We need the pulley that turns the lifting nut of our robot's tool shaft. The motor has a flanged 30-tooth S3M pulley with a 10 mm belt, and the nut must turn 1.8 times slower, at up to 3,000 rpm and 1.5 N m.

Measure from the nut's lower end face. The nut is 43 mm in diameter there and has four M4 threads on a 34.5 mm circle, 8.5 mm deep. The outer ring of its bearing, which stands still, begins 3.5 mm above the end face. The 25 mm tool shaft passes through the middle, sliding and turning, and must never touch. The belt runs from 1 to 11 mm below the end face.

In assembly the belt already hangs on the motor's pulley, and this one has to slide into it endways. It should run true without adjustment. Remember that our hobs cut involute teeth only. 600 a year.

The ratio gives 30 x 1.8 = 54 teeth, 50.8 mm over the tips. That is barely wider than the nut, so the pulley is built as the nut's end flange and not as a wheel on a hub.

It is turned from 6061. A 43 mm recess, 2 mm deep, centres it on the nut, and is cut in the same chucking as the rim, so the teeth run true. A second recess below, 6 mm deep, sinks the heads of four M4 x 12 screws. Between the two a 6 mm web takes the clamping, and 2.8 mm of rim remains under the grooves. The 27 mm bore leaves 1 mm round the tool shaft.

The toothed face is 14 mm wide for the 10 mm belt. It has no flanges, as the belt must slip on endways; the motor pulley's flanges guide it.

STS grooves have round flanks, which an involute hob can't cut. They are milled instead, from both ends.

The part in build123d (millimetres):

```python
"""Screw nut pulley. z = 0 is its lower end; the nut's end face lies at z = 12."""

import math
from typing import NamedTuple
from build123d import *

PITCH = {3: 0.5, 4: 0.7, 5: 0.8, 6: 1.0, 8: 1.25, 10: 1.5}
CLEAR = {3: 3.4, 4: 4.5, 5: 5.5, 6: 6.6, 8: 9, 10: 11}
LEAD_IN = 0.5


def cos(degrees):
    return math.cos(math.radians(degrees))


def sin(degrees):
    return math.sin(math.radians(degrees))


def tan(degrees):
    return math.tan(math.radians(degrees))


def circle_of(count, d, start=0, x=0):
    """Places on a bolt circle."""
    return [(x + d / 2 * cos(start + 360 * k / count), d / 2 * sin(start + 360 * k / count)) for k in range(count)]


def below(z, x=0):
    return Plane((x, 0, z), (1, 0, 0), (0, 0, -1))


def outline(points):
    """A face through corners (x, y) or (x, y, radius)."""
    face = Face(Wire.make_polygon([p[:2] for p in points]))
    for x, y, r in (p for p in points if len(p) > 2):
        face = face.fillet_2d(r, [face.vertices().sort_by_distance((x, y, 0))[0]])
    return face if face.normal_at().Z > 0 else -face


def chamfered(profile):
    """A lathe profile of (r, z) or (r, z, chamfer), with its chamfers drawn out."""
    points = []
    for k, p in enumerate(profile):
        ends = (profile[k - 1], profile[(k + 1) % len(profile)])
        points += [p] if len(p) == 2 else [tuple(v + (w - v) * p[2] / math.dist(p[:2], q[:2]) for v, w in zip(p[:2], q)) for q in ends]
    return points


def turn(profile, at=(0, 0, 0), mode=Mode.ADD):
    """Revolves a lathe profile about an upright axis."""
    revolve(Pos(at) * (Plane.XZ * outline(chamfered(profile))), Axis(at, (0, 0, 1)), mode=mode)


class Holes(NamedTuple):
    """Holes that go into a face. kind: "drill", "tap" or "ream". sink: a counterbore's diameter and depth."""
    face: Plane
    places: list
    d: float
    depth: float
    kind: str = "drill"
    blind: bool = False
    sink: tuple = (0, 0)

    @property
    def drill_d(self):
        return round(self.d - PITCH[self.d], 1) if self.kind == "tap" else round(self.d - 0.2, 1) if self.kind == "ream" else self.d

    @property
    def drill_depth(self):
        return self.depth + self.blind * (3 * PITCH[self.d] if self.kind == "tap" else 1.5 if self.kind == "ream" else 0)

    def seats(self, out=0):
        """Where a screw's head bears, so far out from the face or the counterbore's floor."""
        return [self.face.location * Pos(x, y, out - self.sink[1]) for x, y in self.places]

    def threads(self):
        return [{"male": False, "d": self.d, "pitch": PITCH[self.d], "from": at.position, "to": (at * Pos(0, 0, -self.depth)).position} for at in self.seats()]


def drill(*patterns):
    for h in patterns:
        r, core = h.d / 2, h.drill_d / 2
        mouth = [(h.sink[0] / 2, 0), (h.sink[0] / 2, -h.sink[1]), (r, -h.sink[1])] if h.sink[0] else [(r, 0)]
        pilot = [(core, -h.depth), (core, -h.drill_depth)] if h.blind and core < r else []
        shape = [(0, 0), *mouth, (r, -h.depth), *pilot, (0, -h.drill_depth - h.blind * core / tan(59))]
        cutter = Solid.revolve(Plane.XZ * outline(shape), 360, Axis.Z)
        with Locations(*(h.face.location * Pos(x, y) for x, y in h.places)):
            add(cutter, mode=Mode.SUBTRACT)


NUT_D = 43
NUT_PULLEY_CIRCLE = 34.5
SCREW_NUT_Z = 87
PULLEY_BOLTS = circle_of(4, NUT_PULLEY_CIRCLE, 45)


class Tooth(NamedTuple):
    """An STS belt's tooth and its groove, ISO 13050 type S. The tooth is higher than the groove is deep: its tip presses on the floor, which spreads its flanks to the groove's."""
    name: str
    pitch: int
    pitch_line: float  # how far the cords lie outside the pulley's rim
    width: float  # on the pitch line; also the radius of the flanks, each of which is struck from the other's foot
    height: float
    back: float
    groove_r: float
    groove_depth: float
    edge_r: float
    root_r: float


class Wheel(NamedTuple):
    tooth: Tooth
    teeth: int

    @property
    def pitch_r(self):
        return self.teeth * self.tooth.pitch / math.tau

    @property
    def tip_r(self):
        return round(self.pitch_r - self.tooth.pitch_line, 2)


S3M = Tooth("S3M", 3, 0.381, 1.95, 1.14, 0.96, 1.975, 1.11, 0.28, 0.6)
SCREW_WHEEL = Wheel(S3M, 54)
LIFT_BELT_Z = 75


def groove_path(wheel):
    """A belt groove on the X axis, from rim to rim: edge, flank and root, the floor, and back. Each is a start, the middle of an arc or None, and an end."""
    t, flank = wheel.tooth, Vector(wheel.pitch_r, -wheel.tooth.width / 2)
    toward = lambda centre, point, radius: centre + (point - centre).normalized() * radius

    def rounding(from_axis, from_flank):
        along = (from_axis ** 2 + flank.length ** 2 - from_flank ** 2) / (2 * flank.length)
        return flank.normalized() * along + Vector(-flank.Y, flank.X).normalized() * math.sqrt(from_axis ** 2 - along ** 2)

    floor = wheel.tip_r - t.groove_depth
    edge, root = rounding(wheel.tip_r - t.edge_r, t.groove_r + t.edge_r), rounding(floor + t.root_r, t.groove_r - t.root_r)
    ends = [edge.normalized() * wheel.tip_r, toward(flank, edge, t.groove_r), toward(flank, root, t.groove_r), root.normalized() * floor]
    side = [(a, toward(centre, (a + b) / 2, (a - centre).length), b) for centre, a, b in zip((edge, flank, root), ends, ends[1:])]
    other = [tuple(Vector(p.X, -p.Y) for p in arc[::-1]) for arc in side[::-1]]
    return [*side, (ends[-1], None, other[0][0]), *other]


def cut_teeth(wheel, z0, z1):
    """A tooth stands on the X axis."""
    path = groove_path(wheel)
    a, b, out = path[-1][2], path[0][0], 1 + 1 / wheel.tip_r
    edges = [Edge.make_line(p, q) if middle is None else Edge.make_three_point_arc(p, middle, q) for p, middle, q in path]
    groove = Face(Wire([*edges, *Wire.make_polygon([a, a * out, b * out, b], close=False).edges()]))
    extrude([Pos(0, 0, z0) * Rot(0, 0, 360 * (k + 0.5) / wheel.teeth) * groove for k in range(wheel.teeth)], z1 - z0, dir=(0, 0, 1), mode=Mode.SUBTRACT)


QUILL_CLEAR_R = 13.5
SCREW_SEAT, SCREW_FACE = SCREW_NUT_Z - LIFT_BELT_Z, 14
SCREW_PULLEY = [(QUILL_CLEAR_R, 6), (NUT_D / 2, 6), (NUT_D / 2, 0), (SCREW_WHEEL.tip_r, 0), (SCREW_WHEEL.tip_r, SCREW_FACE), (NUT_D / 2, SCREW_FACE, LEAD_IN), (NUT_D / 2, SCREW_SEAT), (QUILL_CLEAR_R, SCREW_SEAT)]
SCREW_PULLEY_HOLES = Holes(below(6), PULLEY_BOLTS, CLEAR[4], SCREW_SEAT - 6)

with BuildPart() as pulley:
    turn(SCREW_PULLEY)
    cut_teeth(SCREW_WHEEL, 0, SCREW_FACE)
    drill(SCREW_PULLEY_HOLES)

result = pulley.part
```
